- Closes the reel end of a spray cart's chassis and stiffens that end. Datum: x from the middle, y back from the front face, z up from the path.
- Above it lies the deck, underside at z 237.5, 726 wide, with its front corners cut off 43 × 43. The deck's own side flanges begin at y 123.
- Two lengthwise frame members, outer faces at x ±190, butt on its inner face.
- Removable side panels overlap its ends from y 45 and are held by M5 screws at y 105, z 90 and 180.
- A switch tray behind it needs an opening from x −140 to 140 and z 138 to 205, and M5 screws at x ±159, z 150.
- Below its front lies a skid plate with its top at z 60; stay above that.
- Takes knocks from boots and kerbs, in wet air with crop chemicals.
- 40 a year.

The skirt has to follow the deck's cut corners and still give the side panels something to screw to. One strip of 2.5 mm S235, laser-cut and folded four times at 45°, does both without a corner weld. It is 177.5 mm high, from the deck's underside down to the skid plate at z 60.

The ends run back to y 118, which leaves 5 mm before the deck's flanges. Each has two 6.4 mm holes for pressed-in M5 nuts, because nobody can hold a loose nut behind a fitted panel. The tray's opening is 280 × 67 mm with 2 mm corners, and its two screws pass 5.5 mm holes. Each slanted face also has a 24 × 8 mm slot.

The angled faces stiffen the long front panel, and the frame members back it up at x ±190. It is welded to them and to the deck, then powder coated with the chassis.

The model, in build123d:

```python
"""Front skirt."""

from build123d import *

RIGHT = (1, 0, 0)
BACK = (0, 1, 0)
UP = (0, 0, 1)
SIDES = (-1, 1)
CLEAR = {3: 3.4, 4: 4.5, 5: 5.5, 6: 6.6, 8: 9, 10: 11}  # clearance holes, ISO 273 medium
CLINCH_HOLE = 6.4
CHASSIS_HALF = 363
CHASSIS_L = 2120
CORNER = 43
DECK_Z, SKIRT_Z = 240, 60
DECK_T = 2.5
UNDER_DECK = DECK_Z - DECK_T
SKIRT_RETURN = 118
SKIRT_END_SCREWS = [(y, z) for y in (105, CHASSIS_L - 105) for z in (90, 180)]
RECESS_HALF = 140
RECESS_Z = 138
RECESS_TOP = 205
RECESS_SCREWS = [(s * 159, 150) for s in SIDES]
CORNER_SLOT, CORNER_SLOT_Z = (24, 8), 138


def facing(point, way=UP, turn=0):
    """A place whose own z points along way."""
    return Location(Plane(point, x_dir=BACK if way[0] else RIGHT, z_dir=way)) * Rot(0, 0, turn)


def front_plane(y):
    """Sketches on it have x and z, and are extruded toward the front."""
    return Plane.XZ.offset(-y)


def level(z):
    return Plane.XY.offset(z)


def span(u0, u1, v0, v1, radius=0, mode=Mode.ADD):
    """A rectangle between two pairs of limits, in the open sketch."""
    with Locations(((u0 + u1) / 2, (v0 + v1) / 2)):
        if radius:
            RectangleRounded(abs(u1 - u0), abs(v1 - v0), radius, mode=mode)
        else:
            Rectangle(abs(u1 - u0), abs(v1 - v0), mode=mode)


def drill(d, depth, way, points):
    """Holes that start at the points and run along way, in the open part."""
    with Locations(*[facing(p, way) for p in points]):
        Cylinder(d / 2, depth, align=(Align.CENTER, Align.CENTER, Align.MIN), mode=Mode.SUBTRACT)


def outline(*corners):
    """A polygon; a third number rounds that corner."""
    with BuildSketch() as shape:
        Polygon(*[c[:2] for c in corners], align=None)
        for c in corners:
            if len(c) == 3:
                fillet(shape.vertices().sort_by_distance((c[0], c[1], 0))[0], c[2])
    return shape.sketch


def folded(t, *points):
    """The section of a sheet that lies to the left of the line through the points, bent at a radius of one thickness."""
    line = [Vector(p) for p in points]
    ways = [(b - a).normalized() for a, b in zip(line, line[1:])]
    lefts = [Vector(-w.Y, w.X) for w in ways]
    far = [p + (a + b) * (t / (1 + a.dot(b))) for p, a, b in zip(line, [lefts[0], *lefts], [*lefts, lefts[-1]])]
    turns = [a.cross(b).Z > 0 for a, b in zip(ways, ways[1:])]
    near = [(p.X, p.Y, 2 * t if left else t) for p, left in zip(line[1:], turns)]
    back = [(p.X, p.Y, t if left else 2 * t) for p, left in zip(far[1:], turns)]
    return outline(points[0], *near, points[-1], (far[-1].X, far[-1].Y), *back[::-1], (far[0].X, far[0].Y))


def end_skirt():
    nose = CHASSIS_HALF - CORNER
    with BuildPart() as skirt:
        with BuildSketch(level(SKIRT_Z)):
            add(folded(DECK_T, (-CHASSIS_HALF, SKIRT_RETURN), (-CHASSIS_HALF, CORNER), (-nose, 0), (nose, 0), (CHASSIS_HALF, CORNER), (CHASSIS_HALF, SKIRT_RETURN)))
        extrude(amount=UNDER_DECK - SKIRT_Z)
        drill(CLINCH_HOLE, 2 * CHASSIS_HALF, RIGHT, [(-CHASSIS_HALF, y, z) for y, z in SKIRT_END_SCREWS[:2]])
    return skirt.part


with BuildPart() as skirt:
    add(end_skirt())
    with BuildSketch(front_plane(DECK_T)):
        span(-RECESS_HALF, RECESS_HALF, RECESS_Z, RECESS_TOP, 2)
    extrude(amount=DECK_T, mode=Mode.SUBTRACT)
    drill(CLEAR[5], DECK_T, BACK, [(x, 0, z) for x, z in RECESS_SCREWS])
    with BuildSketch(*[Plane((s * (CHASSIS_HALF - CORNER / 2), CORNER / 2, CORNER_SLOT_Z), (1, s, 0), (s, -1, 0)) for s in SIDES]):
        SlotOverall(*CORNER_SLOT)
    extrude(amount=-DECK_T, mode=Mode.SUBTRACT)

result = skirt.part
```
